The wrist spindle of an underwater arm has a hydraulic cylinder inside it. This part closes the cylinder, lets the rod out, and carries the hand. Datum: the spindle's end face.

- Spindle: 60 mm across, bore 32 mm, with four M5 threads, 8 mm deep, on a radius of 24.5 mm.
- Rod: 15.98 mm, ground. Its 24 mm collar must be stopped 23 mm inside the datum.
- Hand: its tube's flat end seats 12 mm outside the datum. Four M5 screws on a radius of 15 mm, at 45° to the spindle's, reach 6 or 7 mm past that seat. Two 6 mm dowels, 15 mm either side of the axis, in line with two of the spindle's threads, reach 8 mm.

Pressure is up to 190 bar, and the rod's collar strikes with that on the full bore. The wrist turns the hand with up to 64 N·m. Sea water and grit outside. 24 a year.

The collar's blow is the worst load: 190 bar on a 32 mm bore is 15.3 kN. Four M5 screws share it at 3.8 kN each, about 270 MPa in the thread, which stainless screws of class 70 bear.

I turn the gland from 316 bar, since sea water reaches its face. A 31.95 mm spigot enters the bore by 23 mm and is itself the collar's stop. An O-ring groove seals it. The flange is 61 mm across and 12 thick, and the spindle's screws are sunk 5.5 mm so that the hand seats flat.

The bore is 16.3 mm, so steel never rubs on steel. From inside outward, its grooves take a rod seal, a guide ring that carries the rod, and a scraper against grit.

Four tapped M5 holes hold the hand. Two reamed holes of 6.02 mm slip over its dowels, which centre it and take the torque: 2.1 kN each, 44 MPa over 8 mm.

Two 5 mm dowels, 10 mm long, keep the gland itself from turning on the spindle. Friction alone is too little. Tightened to 300 MPa, the spindle's four screws clamp with 17 kN, which at a friction of 0.15 holds 62 N·m of the wrist's 64; with the collar at its stop, 15.3 kN pulls against that clamp, and without dowels the gland would slip in its screw holes and work the screws loose. The dowels stand opposite each other on the 24.5 mm radius at 45° to the screws, 5 mm deep in each part: 1.3 kN each, 52 MPa. The gland's holes are reamed to 5.02 mm and slip over them.

I ask the spindle's designer for two holes to match, reamed to 5 H7 and 5 mm deep, with the dowels pressed in. The spindle's flange is only 8 mm thick, and a deeper hole would leave hardly any floor under the drill's point.

CAD program (CadQuery, mm):

```python
"""Grip gland."""

import math
import cadquery as cq

BOTH = (-1, 1)
dowel_d = 6
bore_d = 32
rod_d = 16
gland_bore = rod_d + 0.3
guide_w = 4
guide_t = 1.55
rod_seal_root = 20.9
scraper_d = 20
grip_spigot = 23
grip_flange = 12
neck_dowel_reach = 8


def lathed(corners):
    """A round piece about Z, from the corners (diameter, z) of half its section."""
    return cq.Workplane("XZ").polyline([(d / 2, z) for d, z in corners]).close().revolve(360, (0, 0, 0), (0, 1, 0))


def groove(d, root, z, width=3.15):
    """The corners of a groove in a diameter d, met with rising z. The usual width takes a 2.5 mm O-ring."""
    return [(d, z - width / 2), (root, z - width / 2), (root, z + width / 2), (d, z + width / 2)]


def drill_point(d):
    """Height of the point of a 140 degree drill."""
    return d / 2 * math.tan(math.radians(20))


def reamed(d, depth):
    """The cutter for a blind reamed hole with a chamfered mouth, down from z = 0."""
    mouth, core_d, core_depth = d + 1, round(d - 0.2, 1), depth + 1
    return lathed([(0, 0.3), (mouth, 0.3), (mouth, 0), (d, -(mouth - d) / 2), (d, -depth),
                   (core_d, -depth), (core_d, -core_depth), (0, -core_depth - drill_point(core_d))])


def tapped(d, depth, pitch):
    """The cutter for a blind tapped hole, down from z = 0."""
    core_d, core_depth = round(d - pitch + 0.01, 1), depth + 2 * pitch
    return lathed([(0, 0.3), (d, 0.3), (d, -depth),
                   (core_d, -depth), (core_d, -core_depth), (0, -core_depth - drill_point(core_d))])


def placed(cutter, points):
    """A copy of the cutter at each point of a workplane."""
    return points.eachpoint(lambda loc: cutter.val().moved(loc), True)


def rod_grooves(seal, guide, scraper):
    """The corners of a gland's bore, met with rising z."""
    return [*groove(gland_bore, rod_seal_root, seal, 2.2), *groove(gland_bore, rod_d + 2 * guide_t, guide, guide_w), *groove(gland_bore, scraper_d, scraper, 3)]


neck_dowels = [(s * 15, 0) for s in BOTH]  # they centre the hand, and carry the wrist's torque
spindle_dowel_d, spindle_dowel_reach = 5, 5
grip_gland_rings, grip_ring_z = (-30, -16, -4), -23


def make_grip_gland():
    """Closes the spindle, whose end face is at z = -12; the hand seats on z = 0."""
    d, end = bore_d - 0.05, -grip_flange - grip_spigot
    gland = lathed([(gland_bore, end), (d, end), *groove(d, bore_d - 4, grip_ring_z), (d, -grip_flange), (61, -grip_flange), (61, 0), (gland_bore, 0),
                    *rod_grooves(*grip_gland_rings)[::-1]])
    gland = (
        gland.faces(">Z").edges().chamfer(0.4)
        .faces("<Z").edges(cq.selectors.RadiusNthSelector(0)).chamfer(0.4)
        .faces("<Z").edges(cq.selectors.RadiusNthSelector(-1)).chamfer(1)
    )

    # gland screws
    gland = (
        gland.faces(">Z").workplane(origin=(0, 0, 0))
        .polarArray(24.5, 0, 360, 4)
        .cboreHole(5.5, 9.2, 5.5)
    )

    # neck screws and dowels
    gland = gland.cut(placed(tapped(5, 8.5, 0.8), cq.Workplane("XY").polarArray(15, 45, 360, 4)))
    gland = gland.cut(placed(reamed(dowel_d + 0.02, neck_dowel_reach + 0.5), cq.Workplane("XY").pushPoints(neck_dowels)))

    # pressed into the spindle, they keep the gland from turning on it
    spindle_dowel_hole = reamed(spindle_dowel_d + 0.02, spindle_dowel_reach + 0.5).rotate((0, 0, 0), (1, 0, 0), 180)
    return gland.cut(placed(spindle_dowel_hole, cq.Workplane("XY", origin=(0, 0, -grip_flange)).polarArray(24.5, 45, 360, 2)))


result = make_grip_gland()
```
